- Job: carry two friction linings in a spring-applied holding brake and pass their torque to a splined hub.
- Linings: rings of 90 to 114 mm diameter, 1.5 mm thick, glued to both faces.
- Hub: 33 involute teeth, module 2, 20°, 70 mm over the tips, each thinned by 0.1 mm. The disc has to float along it.
- At assembly a bearing 62 mm across passes through the disc.
- Clamped with 1,000 N; holds 28.6 N m at standstill; turns free at up to 3000 rpm.
- Three fixed posts stand round it and leave a 117 mm circle free.
- Dry, about 120 °C.
- Yearly need: 6,000.

The linings fix the outside at 114 mm, which clears the posts by 1.5 mm. What is left to settle is the spline and the thickness.

The inner teeth end on a 63.2 mm circle, so the bearing passes with 0.6 mm a side. They still overlap the hub's teeth by 3.4 mm. At 33 mm radius the torque is 867 N; spread over all teeth of a 2 mm disc that is about 4 MPa, and even a fifth of them sharing it gives only 20 MPa. C45 sheet takes that as blanked.

Two millimetres is thin enough to punch outline and spline cleanly in one die. Each space is 0.1 mm wider than nominal; with the thinned hub that makes 0.2 mm of play, or about 0.35° at the shaft, the price of a disc that floats free. The steel is tumbled, then phosphated so that the glue holds.

CAD program (CadQuery, mm):

```python
"""Brake disc."""

import math
import cadquery as cq

DISC_D = 114
DISC_T = 2
SPLINE_MODULE = 2
SPLINE_TEETH = 33
SPLINE_BACKLASH = 0.1


def polar(radius, angle):
    return radius * math.cos(math.radians(angle)), radius * math.sin(math.radians(angle))


def spline_outline(tip, root, thicker):
    """Involute teeth of 20 degrees between two radii; thicker is added to a tooth on the pitch circle."""
    pitch = SPLINE_MODULE * SPLINE_TEETH / 2
    base = pitch * math.cos(math.radians(20))

    def half_angle(radius):
        pressure = math.acos(min(base / radius, 1))
        return math.degrees((math.pi * SPLINE_MODULE / 2 + thicker) / (2 * pitch) + math.tan(math.radians(20)) - math.radians(20) - math.tan(pressure) + pressure)

    flank = (root + tip) / 2
    start = half_angle(root)
    step = 360 / SPLINE_TEETH
    teeth = cq.Workplane("XY").moveTo(*polar(root, -start))
    for k in range(SPLINE_TEETH):
        middle = k * step
        teeth = (
            teeth
            .threePointArc(polar(flank, middle - half_angle(flank)), polar(tip, middle - half_angle(tip)))
            .threePointArc(polar(tip, middle), polar(tip, middle + half_angle(tip)))
            .threePointArc(polar(flank, middle + half_angle(flank)), polar(root, middle + start))
            .threePointArc(polar(root, middle + step / 2), polar(root, middle + step - start))
        )
    return teeth.close()


SPLINE_R = SPLINE_MODULE * SPLINE_TEETH / 2

spline = spline_outline(SPLINE_R + 1.2 * SPLINE_MODULE, SPLINE_R - 0.7 * SPLINE_MODULE, SPLINE_BACKLASH).extrude(DISC_T)

result = cq.Workplane("XY").circle(DISC_D / 2).extrude(DISC_T).cut(spline)
```
